Needed: 8,000 a year of a cover for the front end of the left top rail of a balance's glass shield. It holds the front pane, stops two sliding doors, and comes off forward by one finger, without tools. Datum: shield's centre plane (x, to the left), rail's front end (y, rearward), rail's underside (z), in mm.

- Rail: x 75 to 97, z 0 to 16.5. A port 7 wide, z 8.8 to 13.1, opens at x 89.8. A slot 7.3 wide, z 2 to 5.5, runs at x 82.5 over a 4.4 neck; a 7 mm hole pierces the neck at y 15.
- Front pane: y -3.2 to -0.2, top at z 8.4. Above z -1.5 its edge is at x 78.2, with a radius of 3 in the corner; allow 0.3 sideways.
- Doors, pushed with 3 N, stop at y -3.4: side glass x 91 to 94, up to z 5.9; top glass z 9.2 to 12.2, out to x 84.5.
- Wiped with 70% ethanol.

A latch that is pressed by finger and springs back calls for a tough plastic, so the cap is moulded in PC-ABS. Its behaviour under ethanol is to be tested.

The face is 3 mm thick. Its back lies at y -3.4, where it stops both doors and stands 0.2 mm before the pane. Walls close the outer side and the top only, which leaves room for the glass. A cheek at x 78.5 keeps the pane within 0.3 mm.

A tongue of 6.6 x 4 mm reaches 22 mm into the rail's port and carries the cap. Below it a latch, 5 mm wide and 1.7 mm thick, runs 18.4 mm from the face to a round barb that drops 0.6 mm into the hole in the neck. The cheek is joined to its side over the first 3 mm, which leaves 15.4 mm to the barb's middle. The barb's front catches the neck 2.5 mm nearer, and has to rise 0.6 mm there: lifting it clear strains the latch by about 1.5 x 1.7 x 0.6 / 12.9² = 0.92%. The latch bends at every removal, and sharp corners where it meets the face and the cheek's end would raise that strain locally; so they have a radius of 0.8 mm, about half its thickness. At the cheek the radii reach 0.4 mm into the rail's slot, where 1 mm stays free beside them. They stiffen the latch's first 0.8 mm; even if that didn't bend at all, the strain would be 1.5 x 1.7 x 0.6 / 12.1² = 1.05%. A key on the barb shows 1 mm below the rail for the finger. The latch needs a slide in the mould.

The model, in build123d:

```python
"""Left cap."""

from math import radians, tan
from build123d import *

wall = 2.5
glass, play, cap_t = 3, 0.3, 3
pane_y = cap_t + 0.2
rail_y = pane_y + glass + 0.2
rail_z = 337.5
rail_top = 354
rail_in, rail_out, rail_crown = 75, 97, 80
lid_z = 346.7
front_top = lid_z - 0.8
tongue_x, tongue_size, tongue_top = 89.8, (6.6, 4, 22), 350.6  # a cap's tongue: width, height, length in the rail
cap_z = 336
latch_w, latch_t, latch_l, latch_hole, barb_h = 5, 1.7, 15, 7, 0.6  # a cap's latch; its length is from the rail's end to the barb
latch_r = 0.8  # in the corners where the latch meets the face and the cheek's end
rod_x = 82.5
nut_z = rail_z + 2
latch_z = nut_z + play
cheek_x = 78.5


def outline(corners, plane=Plane.XY):
    """A face through corners (u, v) or (u, v, radius)."""
    with BuildSketch(plane) as sketch:
        Polygon(*[c[:2] for c in corners], align=None)
        for u, v, radius in (c for c in corners if len(c) == 3):
            fillet(sketch.vertices().sort_by_distance((u, v))[0], radius)
    face = sketch.sketch.face()
    return face if face.normal_at().dot(plane.z_dir) > 0 else -face


def turned(profile):
    """A round piece from its half section (radius, z)."""
    with BuildPart() as piece:
        revolve(outline(profile, Plane.XZ), Axis.Z)
    return piece.part


def peg(d, z0, z1, draft=1.0, tip_r=0):
    """A boss or core pin, d across at its tip z1 and wider by its draft at its root z0."""
    return turned([(0, z0), (d / 2 + abs(z1 - z0) * tan(radians(draft)), z0), (d / 2, z1, tip_r) if tip_r else (d / 2, z1), (0, z1)])


def across(profile, half=150):
    """A section (y, z), drawn out to both sides."""
    return Solid.extrude(outline(profile, Plane.YZ.offset(-half)), (2 * half, 0, 0))


barb_y, barb_d = rail_y + latch_l, latch_hole - 0.3


def make_right_cap():
    """Drawn as the right cap and mirrored below, so that the left is -x. Its face is y = 0, the rail's front end y = 6.4 and the rail's underside z = 337.5. The tongue passes over the front pane into the rail; a press on the key under the rail frees the latch."""
    top, out, low = rail_top, rail_out + 0.3, cap_z
    with BuildPart() as cap:
        extrude(outline([(rail_in - 0.3, low, 1.5), (out, low, 1.5), (out, top, 2), (rail_crown - 0.3, top, 2), (rail_in - 0.3, rail_z + 4.5, 3)],
                        Plane.XZ.offset(-rail_y)), rail_y, taper=1)
        chamfer(cap.faces().sort_by(Axis.Y)[0].edges(), 0.5)
        extrude(outline([(70, 330), (out - 2.6, 330), (out - 2.6, top - wall, 1), (70, top - wall)], Plane.XZ.offset(-rail_y)), rail_y - cap_t, taper=1, mode=Mode.SUBTRACT)
        with BuildSketch(Plane.XZ.offset(-cap_t)):
            with Locations((tongue_x, tongue_top)):
                RectangleRounded(*tongue_size[:2], 0.5, align=(Align.CENTER, Align.MAX))
        extrude(amount=cap_t - rail_y - tongue_size[2], taper=0.5)
        side, cheek_end, latch_top = rod_x - latch_w / 2, cap_t + glass, latch_z + latch_t
        extrude(outline([(side - 1, cap_t - 1), (side + latch_w + 1, cap_t - 1), (side + latch_w + 1, cap_t), (side + latch_w, cap_t, latch_r),
                         (side + latch_w, barb_y), (side, barb_y), (side, cheek_end, latch_r), (side - 1, cheek_end)], Plane.XY.offset(latch_z)), latch_t)
        with Locations((cheek_x, cap_t, latch_z)):  # cheek beside the front pane
            Box(wall, glass, front_top - latch_z, align=Align.MIN)
        # Radii under and over the latch at the face, and over it at the cheek's end
        for y, z, way, w in ((cap_t, latch_z, -1, latch_w), (cap_t, latch_top, 1, latch_w), (cheek_end, latch_top, 1, cheek_x + wall - side)):
            extrude(outline([(y - 1, z - way), (y + 1, z - way), (y + 1, z), (y, z, latch_r), (y, z + way), (y - 1, z + way)], Plane.YZ.offset(side)), w)
        ramp = across([(barb_y - 5, nut_z - barb_h), (barb_y - 1, nut_z - barb_h), (barb_y + 4, latch_z + 0.4), (barb_y + 4, top), (barb_y - 5, top)])
        add(Pos(rod_x, barb_y) * peg(barb_d, nut_z - barb_h, latch_z + latch_t, 0) & ramp)
        with BuildSketch(Plane.XY.offset(latch_z + 0.5)):  # key
            with Locations((rod_x, barb_y)):
                SlotOverall(barb_d - 0.6, 2.6, rotation=90)
        extrude(amount=cap_z - latch_z, taper=1)
        with BuildSketch(Plane.XZ):
            with Locations((80.5, rail_z + 3)):
                SlotOverall(8, 1.8)
        extrude(amount=-1.2, mode=Mode.SUBTRACT)
    return cap.part


result = make_right_cap().mirror(Plane.YZ)
```
